A dust cover's tether may need to be hung on the refuelling adapter itself. This part links the two.

- Adapter: a steel block 9.5 mm wide and 6.35 thick, with a 3.2 mm hole across its width. The hole's centre lies mid-thickness, 6.4 mm from the block's outer end.
- The manifold's wall rises beside the block, its outside 1.9 mm nearer the adapter's axis than the hole's centre.
- Tether: ends in a plate 1.2 mm thick with a 6.4 mm hole, and 5.1 mm of metal round it.
- Pull: 10 N, from a hanging cover in the wind.
- It must stay on the block for good, yet let the plate be put on and taken off a few times with pliers.
- Rain, fuel splash, −54 to +71 °C.
- 2,000 a year.

One bent wire does the work of a ring and a latch. It is 1.6 mm 304 stainless, which goes through the 3.2 mm hole easily and is soft enough to be bent open and shut again.

The long side, 18.6 mm, lies in the hole with a bend at each end, so it can't slip out. One end turns back and forms a crook. From the other, a 19.5 mm pin returns at an acute angle and rests in the crook, which closes the loop. The plate is threaded over the pin's free tip.

The pin has to pass through the block first, so the wire former leaves it straight, and it is bent over on the adapter. Inside radii are at least one wire diameter.

If pin and crook share the 10 N, the far bend sees 5 × 12.7 / 0.40 = about 160 MPa, near what soft 304 bears. A hard tug will open it.

CAD program (FreeCAD, mm):

```python
"""Hook, as fitted, with its pin bent over. The origin is the pin's free tip, not the block's hole, and the pin lies along x."""

import math

import FreeCAD as App
import Part
from FreeCAD import Vector

HOOK_WIRE, HOOK_BACK, HOOK_FRONT = 1.6, 7, 11.6
HOOK_MOVES = [(19.5, 0, 147, 2.4), (HOOK_BACK + HOOK_FRONT, -12, 180, 2.5), (7.8, 180, 90, 2.4), (2.6, -90, 180, 2.4), (4.5, 0, 0, 0)]


def wire_path(moves):
    """Centre line of a bent wire that starts along x and bends toward y."""
    point, heading, toward, edges = Vector(0, 0, 0), Vector(1, 0, 0), Vector(0, 1, 0), []
    for feed, turn, angle, radius in moves:
        end = point + heading * feed
        edges.append(Part.LineSegment(point, end).toShape())
        t = math.radians(turn)
        point, toward = end, toward * math.cos(t) + heading.cross(toward) * math.sin(t)
        if angle:
            centre, bend = point + toward * radius, math.radians(angle)
            arc = [
                centre + (heading * math.sin(a) - toward * math.cos(a)) * radius
                for a in (0, bend / 2, bend)
            ]
            edges.append(Part.Arc(*arc).toShape())
            point, heading, toward = (
                arc[2],
                heading * math.cos(bend) + toward * math.sin(bend),
                toward * math.cos(bend) - heading * math.sin(bend),
            )
    return Part.Wire(edges)


path = wire_path(HOOK_MOVES)

profile = Part.Wire(Part.Circle(Vector(0, 0, 0), Vector(1, 0, 0), HOOK_WIRE / 2).toShape())
result = path.makePipeShell([profile], True, False, 1)
Part.show(result)
```
